The servo that drives a lift by toothed belt needs a mount that lets the belt be tightened. Datum: the motor's axis, on the underside of the column's steel foot; y along the belt.

- The motor stands upright in a window of the foot, 86 (x) × 94 mm (y), with its face at the datum's level and its shaft down. It has a 70 mm pilot and four M6 threads on a 90 mm circle, at 45 degrees to x.
- The foot is 20 mm thick, with 13 mm holes at x ±60, y ±30, reached from above.
- One more 13 mm hole, at x −60, y 0, passes two 4 mm leads.
- The belt pulls up to 500 N, 39 mm below the datum. Adjustment: ±2 mm.
- Room below: 160 mm wide, 58 mm from the axis on the side away from the belt, and 25 mm down to the pulley.
- Yearly need: 100.

A flat plate under the foot is enough, clamped to it and moved with the motor. It is 10 mm S235, laser cut, then drilled and tapped.

The four fixing holes are threaded M8 in the plate itself. The screws come down through the foot's 13 mm holes, so the fitter tightens the belt from above, and nobody has to hold nuts below. Their heads are 13 mm across too and would sink into the holes, so each screw needs a washer, 24 mm across and 2 mm thick. M8 in 13 mm leaves ±2.5 mm of travel. The 10 mm thickness gives these threads their length.

At 150 mm wide, the plate overlaps the foot by 32 mm on either side of the window, which is where it clamps. At 104 mm long, it stays 6 mm inside the room behind the motor, enough for the adjustment. The belt's moment, 500 N × 39 mm = 20 N m, puts only about 330 N on a pair of screws 60 mm from the other pair.

A 70.4 mm bore centres the motor, and a 13 mm hole carries on the way for the leads.

The model, in build123d:

```python
"""Motor plate."""

from types import SimpleNamespace as Sizes
from build123d import *

CLEAR = {3: 3.4, 4: 4.5, 5: 5.5, 6: 6.6, 8: 9, 10: 11}  # ISO 273, medium
MOTOR_PLATE = Sizes(w=150, l=104, t=10, screws=(60, 30), hole=13)  # the belt is tightened in the foot's wide holes
LIFT_MOTOR = Sizes(side=80, length=180, pilot=70, pcd=90, shaft=19, shaft_l=40, collar=5, plug=22, plug_z=130)  # its angled plug points down
DOWN = (Align.CENTER, Align.CENTER, Align.MAX)
WORLD, FLIP = Location(), Rot(180, 0, 0)


def ring(d, count, z=0, start=None):
    """Places on a bolt circle, which straddle the x axis unless a start angle is given."""
    start = 180 / count if start is None else start
    return [Rot(0, 0, start + 360 * k / count) * Pos(d / 2, 0, z) for k in range(count)]


def grid(xs, ys, z=0):
    return [Pos(x, y, z) for x in xs for y in ys]


def both(v):
    return (-v, v)


def bore(places, d, depth):
    """A hole downward from each place. Tapped holes have the thread's major diameter."""
    with Locations(*places):
        Cylinder(d / 2, depth, align=DOWN, mode=Mode.SUBTRACT)


LEAD_WAY = Pos(-MOTOR_PLATE.screws[0], 0)  # through motor plate and foot, for the two 4 mm leads


def motor_plate_screws(z):
    return grid(both(MOTOR_PLATE.screws[0]), both(MOTOR_PLATE.screws[1]), z)


def lift_motor_screws(z):
    return [p * FLIP for p in ring(LIFT_MOTOR.pcd, 4, z)]


m = MOTOR_PLATE
with BuildPart() as plate:
    with BuildSketch():
        RectangleRounded(m.w, m.l, 8)
    extrude(amount=-m.t)
    bore(motor_plate_screws(0), 8, m.t)
    bore([LEAD_WAY], m.hole, m.t)
    bore([WORLD], LIFT_MOTOR.pilot + 0.4, m.t)
    bore(lift_motor_screws(-m.t), CLEAR[6], m.t)

result = plate.part
```
